In a welding robot's wrist, a bevel pinion enters along the bend axis. This part holds the pinion's bearings and is also the journal on which one side of the wrist swings. Heights are from the wrist body's machined side face, outward positive.

- Wrist body: 47 mm bore, face 68 mm across, four M3 threads on a 55 mm circle. A selected shim, nominally 0.3 mm, lies on the face.
- Pinion bearings 10 × 19 × 5 at heights 0 to 5 and 11 to 16. The mesh pushes the pinion outward against the first.
- Swing bearing 30 × 42 × 7 at 7 to 14, inner ring tight on this part.
- Anything wider than 42 mm, screw heads included, stays below 7.
- A pulley's disc turns above 16.5, and a gear turns 2.6 deep in the bore.
- Peak pinion torque 2.6 N m; 200 a year.

The bearings cannot stack: a pinion bearing beyond the swing bearing would end at 19, inside the pulley. So I nest them, with the outer pinion bearing inside the journal and 5.5 mm of wall between.

The part is turned from 42CrMo4 in two set-ups. A 46.98 mm spigot enters the bore by 2 mm, short of the gear. The 63 mm flange is only 2.7 mm thick, so that M3 heads end at height 6, 1 mm below the limit.

Inside, two 18.99 mm seats grip the outer rings against a 16 mm shoulder between them. That shoulder takes the pinion's thrust and clears the inner rings. Outside, the journal is 30.01 mm for a tight inner ring, which stops against a 33 mm collar.

The part ends at 15.5, so the last bearing stands out by 0.5 mm and the pulley stays clear.

The part in FreeCAD (millimetres):

```python
"""Bevel cartridge. Z points outward along the bend axis; the wrist body's side face, height 0 in the brief, is at Z = 68."""

import math
import FreeCAD as App
import Part
from FreeCAD import Vector


def ring(pcd, count, start=0.0):
    """Points on a bolt circle."""
    turns = [math.radians(start + 360 * k / count) for k in range(count)]
    return [(pcd / 2 * math.cos(a), pcd / 2 * math.sin(a)) for a in turns]


def steps(z, *lands):
    """A stepped run of a turned profile from height z: each land is (diameter, height at which it ends)."""
    starts = [z, *(end for _, end in lands)]
    return [point for (d, end), start in zip(lands, starts) for point in ((d, start), (d, end))]


CLEAR = {3: 3.4, 4: 4.5, 5: 5.5, 6: 6.6, 8: 9, 10: 11, 12: 13.5, 16: 18}
LEAD_IN = 0.5
RING_GRIP = 0.02

TINE_IN = 75
CARTRIDGE_RING = ring(55, 4, 45)
WRIST_SIDE = 68
BEVEL_ROOM = 47
CARTRIDGE_FLANGE, SHIM_T = 63, 0.3  # the shim is picked to close the bevel gears' mesh
CARTRIDGE = (
    steps(66, (BEVEL_ROOM - 0.02, WRIST_SIDE + SHIM_T), (CARTRIDGE_FLANGE, 71), (33, TINE_IN), (30 + RING_GRIP / 2, 83.5)),
    steps(66, (19 - RING_GRIP / 2, 73), (16, 79), (19 - RING_GRIP / 2, 83.5)),
)


def turned(profile):
    """Revolves a closed profile about the Z axis."""
    face = Part.Face(Part.makePolygon([*profile, profile[0]]))
    return face.revolve(Vector(0, 0, 0), Vector(0, 0, 1), 360)


def contour(outside, inside):
    """The closed profile of a turned piece, with a lead-in on every square outer corner."""
    corners = [Vector(d / 2, 0, h) for d, h in [*outside, *inside[::-1]]]
    profile = []
    for before, here, after in zip([corners[-1], *corners], corners, [*corners[1:], corners[0]]):
        a, b = here - before, after - here
        size = min(LEAD_IN, 0.3 * a.Length, 0.3 * b.Length)
        a.normalize()
        b.normalize()
        square_corner = a.cross(b).y < -0.999
        profile += [here - a * size, here + b * size] if square_corner else [here]
    return profile


def bores(points, d, mouth, end):
    return [Part.makeCylinder(d / 2, mouth - end, Vector(x, y, end)) for x, y in points]


def make_bevel_cartridge():
    piece = turned(contour(*CARTRIDGE))
    # screw holes
    return piece.cut(bores(CARTRIDGE_RING, CLEAR[3], 71, WRIST_SIDE))


result = make_bevel_cartridge()
Part.show(result)
```
